The pressing force of a heat press goes from a Tr28 x 3 steel screw into its arm through this nut. The screw pushes it upwards with up to 3 kN. An operator turns the screw by hand with the press open, many times a day. We build 1,500 presses a year.

Heights are from the arm's upper face, where the nut's top must lie flush. The arm has a 4.76 mm plate with a 42.8 mm hole, and directly under it a 6.35 mm plate, 64 x 74 mm, with a 42.4 mm hole and four M5 threads at (±18.5, ±18.5). Everything below that is open.

Two stops use the nut. A 32 mm steel foot lands on its top with 1.8 kN, and a 40 mm collar on the screw meets its lower end 26 mm below the datum.

The force is upwards, so the nut goes in from below and its flange bears on the underside of the arm's thick plate. The four M5 screws only keep it from turning and dropping, and carry none of the 3 kN.

The collar is 42 mm across and passes through both plates to lie flush. The flange is 62 mm, inside the 64 mm plate, and 6.5 mm thick, so an M5 x 12 screw gets 5.5 mm of thread in the arm. Below it the body is 38 mm, which leaves 2.9 mm beside the screw heads.

I use phosphor bronze, which runs on a steel thread without seizing. It is turned from bar and drilled. Over the 26 mm length nearly nine turns carry the load: 3000 / 1080 mm² is 2.8 MPa, so wear will be slow. Outside the thread the top keeps a solid ring for the foot to land on.

The part in FreeCAD (millimetres):

```python
"""Pressure nut."""

import math
import FreeCAD as App
import Part
from FreeCAD import Vector

HEAVY = 6.35
PLATE = 4.76
ADAPTER_Z = 200
ARM_Z = 252
THREAD_D = 28
LEAD = 3
THREAD_DEPTH = 1.75
NUT_ROOT = 1
THRUST_T = 2
SCREW_Z = ADAPTER_Z + THRUST_T
NUT_D, NUT_L, FLANGE_D, FLANGE_T = 42, 26, 62, 6.5
NUT_SCREWS = [(i * 18.5, j * 18.5) for i in (-1, 1) for j in (-1, 1)]


def profile(points):
    """A closed wire through (x, z) points in the XZ plane."""
    return Part.makePolygon([Vector(x, 0, z) for x, z in points + points[:1]])


def thread_grooves(root_r, open_r, root_w, first_z, turns):
    """The turns of a right-handed trapezoidal groove."""
    open_w = root_w + 2 * abs(open_r - root_r) * math.tan(math.radians(15))
    section = profile([(root_r, -root_w / 2), (open_r, -open_w / 2), (open_r, open_w / 2), (root_r, root_w / 2)])
    helix = Part.Wire(Part.makeHelix(LEAD, LEAD, root_r))
    turn = helix.makePipeShell([section], True, True)
    return [turn.translated(Vector(0, 0, first_z + k * LEAD)) for k in range(turns)]


NUT_COLLAR = PLATE + HEAVY
NUT_BORE, NUT_PHASE = THREAD_D - LEAD, (SCREW_Z - ARM_Z + LEAD / 2) % LEAD

nut = Part.Face(profile([
    (NUT_BORE / 2, 0), (NUT_D / 2 - 0.5, 0), (NUT_D / 2, -0.5), (NUT_D / 2, -NUT_COLLAR), (FLANGE_D / 2, -NUT_COLLAR),
    (FLANGE_D / 2, -NUT_COLLAR - FLANGE_T), (19, -NUT_COLLAR - FLANGE_T), (19, -NUT_L), (NUT_BORE / 2, -NUT_L),
])).revolve(Vector(0, 0, 0), Vector(0, 0, 1), 360)
for x, y in NUT_SCREWS:
    nut = nut.cut(Part.makeCylinder(5.5 / 2, NUT_L, Vector(x, y, -NUT_L)))

first = NUT_PHASE - NUT_L // LEAD * LEAD - 2 * LEAD
for groove in thread_grooves(NUT_BORE / 2 + THREAD_DEPTH, NUT_BORE / 2 - 0.3, NUT_ROOT, first, NUT_L // LEAD + 3):
    nut = nut.cut(groove)

result = nut
Part.show(result)
```
